Wanted: the upper right leg of a small balancing robot, from the driven hip to a free-swinging knee 52 mm away. Stations count outward from the body's side plate.

- Hip shaft: a flange of 21.4 mm diameter, from 9 to 11 mm, with three M2 countersunk screws at radius 7.9 mm pointing outward, and an M2 thread in its centre.
- Fixed bearing housing: 24 mm diameter up to 5 mm, 17 mm up to 8.6 mm. The thigh turns round it.
- Shank at the knee: 10 mm wide, from 4.3 to 10.3 mm, with a 4 mm bore ball bearing flush in each face. It must come off for repair.
- A link's round end, 5 mm in radius, from 10.8 to 12.8 mm, circles 13 mm above the knee. With the leg stretched it stands 113° from the thigh's outward line.
- The tyre comes within 15.9 mm of the hip axis.
- Loads: 0.44 N m at the hip, 40 N at the knee.
- Van storage at 60 °C; 300 a year.

Holding the shank from both sides keeps its pin from tilting and makes the knee a fork, and the hip needs a hollow hub that closes over the end of the bearing housing. Those shapes undercut each other, so the thigh is powder-printed in PA12.

The fork is 7 mm wide for a 6 mm shank. Low conical seats on both cheeks close the gap to 0.15 mm a side, touch only the bearings' inner rings and lead the shank in. The pin's bore is 3.95 mm, reamed in line through the inner cheek and blind into the outer one, so a 4 mm pin presses in and can't work outward. Nor can it be driven out from there, so it is a pull-out dowel, 12 mm long: a screw in the M2 thread in its inner end draws it out for repairs. The knee's upper edge stays low enough to miss the link's end by about 0.6 mm.

The hub is 28 mm across, which clears the tyre by 1.9 mm. A recess 21.6 mm across and 2 mm deep centres the shaft's flange. Three threaded inserts take its screws, because bare nylon threads would wear out in repairs. A central screw from outside sits in a 4.4 mm counterbore. The arm carries four shallow grooves.

The model, in FreeCAD:

```python
"""Right thigh. The hip axis is z, which points outward and reads 32 at the side plate's outer face; the knee lies along x.

It is drawn as a left thigh, its upper edge toward +y, and mirrored at the end, which turns that edge toward -y.
"""

import math
import FreeCAD as App
import Part
from FreeCAD import Vector

M2_LOOSE = 2.4  # where a piece is lined up before its screws are tightened
INSERT_D = 3
HORN_INSERT_HOLE_L = 3.6
LEAD_IN = 0.3
KNEE_PRESS = 0.05
PILOT_PLAY = 0.2
THIGH_L = 52
HOUSING_D = 24
HORN_FLANGE_X = 41
HORN_D = 21.4
HORN_T = 2
HORN_SCREW_R = 7.9
HORN_SEAT_X = HORN_FLANGE_X + HORN_T
HORN_SCREWS = [(HORN_SCREW_R * math.cos(math.radians(a)), HORN_SCREW_R * math.sin(math.radians(a))) for a in (0, 120, 240)]
THIGH_OUT_X, ARM_OUT_X, ARM_IN_X, CHEEK_IN_X = 47.5, 44.3, 36, 32.3
HUB = [(12, 37.8), (12, 39.5), (14, 39.5), (14, 42.3), (12.4, 44.8), (12.4, 46), (10.7, THIGH_OUT_X)]  # radius, station
HUB_HOLE, HUB_SCREW_X = 4.4, 44.5  # counterbore DIN 974-1 for an M2 cap head
ARM_TOP = [(0, 10.6), (12, 9.8), (22, 10.1), (31, 9.7)]
ARM_BOTTOM = [(0, -10.6), (6, -8.6), (12, -4.8), (21, -2.3), (31, -1.8)]
WEB = [(1, -13.8), (9, -10.6), (20, -2.4), (22, 9.9), (4, 13.3)]  # the hub's flange flows into the arm
WEB_TOP = [(1, -11), (6, -8.4), (15, -3), (16, 9.4), (3, 10.8)]
CROWN_END, CROWN_FOOT = 10.5, 19  # the hub's face runs out into the arm
KNEE_R, CHEEK_BOW = 4.8, (43, 7.1)
CHEEK_FACE = [(35.5, 0.2), (36, 7), (44, 5.2), (THIGH_L, 2.4)]
CHEEK_PANEL_EDGE, CHEEK_PANEL_DEPTH = 0.8, 0.4
GROOVE_W, GROOVE_PITCH, GROOVE_DEPTH, GROOVE_FROM, GROOVE_TO, GROOVE_MID = 1.7, 2.7, 1.8, 15, 31, 3.9
FORK_ROOT, FORK_PLAY, THRUST_D, THRUST_FOOT_D, THRUST_PLAY = 36.5, 0.5, 5.4, 7.4, 0.15
KNEE_BORE_X = 45.2
LINK_X = 42.8
PIN_BEARING = (4, 7, 2)  # MR74, in the link's eyes and in the knee
SHIM = (4, 6, 0.5)
SHIM_X = LINK_X - SHIM[2]
BAR_IN_X = 36.3
BAR_OUT_X = SHIM_X
BAR_W = 10


def polar(length, angle, start=(0, 0)):
    return (start[0] + length * math.cos(math.radians(angle)), start[1] + length * math.sin(math.radians(angle)))


def line(a, b):
    return Part.LineSegment(a, b).toShape()


def arc(a, b, c):
    return Part.Arc(a, b, c).toShape()


def spline(points, **tangents):
    curve = Part.BSplineCurve()
    curve.interpolate(Points=points, **tangents)
    return curve.toShape()


def polygon(points):
    return Part.makePolygon(points + points[:1])


def drill_z(part, places, d, z0, z1):
    """Bores along z, cut from the part."""
    for x, y in places:
        part = part.cut(Part.makeCylinder(d / 2, z1 - z0, Vector(x, y, z0)))
    return part


def cheek_outline(x, front, back, bow, nose):
    """One level of a knee cheek: a straight front, a bowed back and a round nose."""
    top, bottom = polar(nose, 75, (THIGH_L, 0)), polar(nose, -95, (THIGH_L, 0))
    front, back, bow, top, bottom = [Vector(*p, x) for p in (front, back, bow, top, bottom)]
    return Part.Wire([
        line(back, front),
        line(front, bottom),
        arc(bottom, Vector(THIGH_L + nose, 0, x), top),
        arc(top, bow, back),
    ])


def make_thigh():
    knee = (THIGH_L, 0)
    base = (ARM_BOTTOM[-1], ARM_TOP[-1], CHEEK_BOW, KNEE_R)
    face = (*CHEEK_FACE[:3], CHEEK_FACE[3][1])
    slot = (BAR_IN_X - FORK_PLAY, BAR_OUT_X + FORK_PLAY)
    panel = Part.Face(cheek_outline(THIGH_OUT_X, *face)).makeOffset2D(-CHEEK_PANEL_EDGE)  # sunk in the outer cheek

    # arm
    top = [Vector(x, y, ARM_IN_X) for x, y in ARM_TOP]
    bottom = [Vector(x, y, ARM_IN_X) for x, y in ARM_BOTTOM]
    outline = Part.Wire([spline(bottom), line(bottom[-1], top[-1]), spline(top), line(top[0], bottom[0])])
    thigh = Part.Face(outline).extrude(Vector(0, 0, THIGH_OUT_X - ARM_IN_X))

    # the crown falls to the arm
    half = HUB[2][0]
    crown = [Vector(x, -half, z) for x, z in (
        (CROWN_END, THIGH_OUT_X), (CROWN_FOOT, ARM_OUT_X), (THIGH_L, ARM_OUT_X), (THIGH_L, THIGH_OUT_X))]
    outline = Part.Wire([
        spline(crown[:2], InitialTangent=Vector(1, 0, -0.3), FinalTangent=Vector(1, 0, 0)),
        line(crown[1], crown[2]),
        line(crown[2], crown[3]),
        line(crown[3], crown[0]),
    ])
    thigh = thigh.cut(Part.Face(outline).extrude(Vector(0, 2 * half, 0)))
    thigh = drill_z(thigh, [(0, 0)], HOUSING_D + 1.2, ARM_IN_X, HUB[0][1])

    profile = polygon([Vector(r, 0, z) for r, z in [(0, HUB[0][1]), *HUB, (0, THIGH_OUT_X)]])
    hub = Part.Face(profile).revolve(Vector(0, 0, 0), Vector(0, 0, 1), 360)
    levels = ((HUB[2][1], WEB), (HUB[3][1], WEB), (HUB[4][1] + 0.4, WEB_TOP))
    web = Part.makeLoft([polygon([Vector(x, y, z) for x, y in points]) for z, points in levels], True, True)
    fork = Part.Face(cheek_outline(ARM_IN_X, *base)).extrude(Vector(0, 0, ARM_OUT_X - ARM_IN_X))
    outer_cheek = Part.makeLoft([cheek_outline(ARM_OUT_X, *base), cheek_outline(THIGH_OUT_X, *face)], True, True)
    inner_cheek = Part.makeLoft(
        [cheek_outline(ARM_IN_X, *base), cheek_outline(CHEEK_IN_X, *face[:3], KNEE_R - 1)], True, True)
    for piece in (hub, web, fork, outer_cheek, inner_cheek):
        thigh = thigh.fuse(piece).removeSplitter()

    thigh = thigh.cut(Part.makeBox(THIGH_L, 3 * BAR_W, slot[1] - slot[0], Vector(FORK_ROOT, -1.5 * BAR_W, slot[0])))
    for z, way in ((slot[0], 1), (slot[1], -1)):  # seats for the inner rings; their slopes lead the shank in
        seat = Part.makeCone(THRUST_FOOT_D / 2, THRUST_D / 2, FORK_PLAY - THRUST_PLAY, Vector(*knee, z), Vector(0, 0, way))
        thigh = thigh.fuse(seat)
    thigh = thigh.cut(panel.extrude(Vector(0, 0, -CHEEK_PANEL_DEPTH)))

    r = GROOVE_W / 2
    x0, x1 = GROOVE_FROM + 0.2, GROOVE_TO - 0.2
    z = ARM_OUT_X - GROOVE_DEPTH
    for i in range(4):
        y = GROOVE_MID + (i - 1.5) * GROOVE_PITCH
        groove = Part.Wire([
            line(Vector(x0 + r, y - r, z), Vector(x1 - r, y - r, z)),
            arc(Vector(x1 - r, y - r, z), Vector(x1, y, z), Vector(x1 - r, y + r, z)),
            line(Vector(x1 - r, y + r, z), Vector(x0 + r, y + r, z)),
            arc(Vector(x0 + r, y + r, z), Vector(x0, y, z), Vector(x0 + r, y - r, z)),
        ])
        thigh = thigh.cut(Part.Face(groove).extrude(Vector(0, 0, THIGH_OUT_X - z)))

    thigh = drill_z(thigh, [knee], PIN_BEARING[0] - KNEE_PRESS, CHEEK_IN_X, KNEE_BORE_X)  # both cheeks, reamed in line
    thigh = thigh.cut(Part.makeCone(
        PIN_BEARING[0] / 2 + LEAD_IN, PIN_BEARING[0] / 2 - LEAD_IN, 2 * LEAD_IN, Vector(*knee, CHEEK_IN_X)))
    thigh = drill_z(thigh, [(0, 0)], HORN_D + 2 * PILOT_PLAY, HUB[0][1], HORN_FLANGE_X)  # horn seat
    thigh = thigh.cut(Part.makeCone(
        HORN_D / 2 + PILOT_PLAY, (HORN_D + PILOT_PLAY) / 2, LEAD_IN, Vector(0, 0, HORN_FLANGE_X)))
    thigh = drill_z(thigh, [(0, 0)], HORN_D + PILOT_PLAY, HORN_FLANGE_X, HORN_SEAT_X)
    thigh = drill_z(thigh, HORN_SCREWS, INSERT_D, HORN_SEAT_X, HORN_SEAT_X + HORN_INSERT_HOLE_L)
    thigh = drill_z(thigh, [(0, 0)], M2_LOOSE, HORN_SEAT_X, HUB_SCREW_X)
    thigh = drill_z(thigh, [(0, 0)], HUB_HOLE, HUB_SCREW_X, THIGH_OUT_X)
    return thigh.removeSplitter()


result = make_thigh().mirror(Vector(0, 0, 0), Vector(0, 1, 0))
Part.show(result)
```
